Five M6 cap screws hold an acetal pulley to an aluminium disc on a tracked carrier, and plastic under a screw head would creep until the joint is loose. Each screw therefore needs a metal part in the pulley that takes its clamping force. The pulley is 8 mm thick there, lies against the disc, and has a 10 mm hole for this part. The screw comes from the free side and its head is 10 mm across. On that side the flat face round the hole has room for 18 mm across: the pulley's bore passes 9 mm from the hole's middle, and the pulley's wall stands 15 mm from it, further out. Drive torque and belt pull together load each hole with up to about 1 kN sideways. The joint gets wet. With two pulleys in a carrier, 600 are needed a year.

The force has to pass from screw head to disc through steel alone, so I make a flanged bush whose shank is exactly as long as the pulley is thick, 8 mm. The screw clamps the bush on the disc. The 16 mm flange, 1.5 mm thick, only keeps the pulley from lifting off, and gives the 10 mm head a full seat.

The shank is knurled to 10.1 mm and pressed into the 10 mm hole, so it can't turn or fall out while the pulley is off. Sideways, 1,000 N on 10 x 8 mm is 12.5 MPa, which acetal bears. The bore is a plain 6.6 mm, since the thread is further on. At 600 a year it is a bar-fed turned part in free-cutting steel, zinc plated.

CAD program (FreeCAD, mm):

```python
"""Pulley bush."""

import FreeCAD as App
import Part
from FreeCAD import Vector

CLEAR = {3: 3.4, 4: 4.5, 5: 5.5, 6: 6.6, 8: 9, 10: 11}  # ISO 273 clearance holes
TRACK_Y, TRACK_W = 168, 70
RIM_BUSH = (10, 16, 1.5)
KNURL = 0.1
DISC_T = 6
FRONT_DISC_T = 8
DISC_Y = TRACK_Y + TRACK_W - DISC_T
ROOT_FOOT_Y = 248

bore = CLEAR[6]
length = ROOT_FOOT_Y - DISC_Y - FRONT_DISC_T
edge = 0.3

body_r = (RIM_BUSH[0] + KNURL) / 2
rim_r = RIM_BUSH[1] / 2
top = length + RIM_BUSH[2]

# Half of the turned piece, as (radius, height). Outer corners are chamfered.
half_section = [
    (bore / 2, 0),
    (body_r - edge, 0),
    (body_r, edge),
    (body_r, length),
    (rim_r - edge, length),
    (rim_r, length + edge),
    (rim_r, top - edge),
    (rim_r - edge, top),
    (bore / 2, top),
]
points = [Vector(r, 0, z) for r, z in half_section]
profile = Part.Face(Part.makePolygon(points + points[:1]))
bush = profile.revolve(Vector(0, 0, 0), Vector(0, 0, 1), 360)

result = bush
Part.show(result)
```
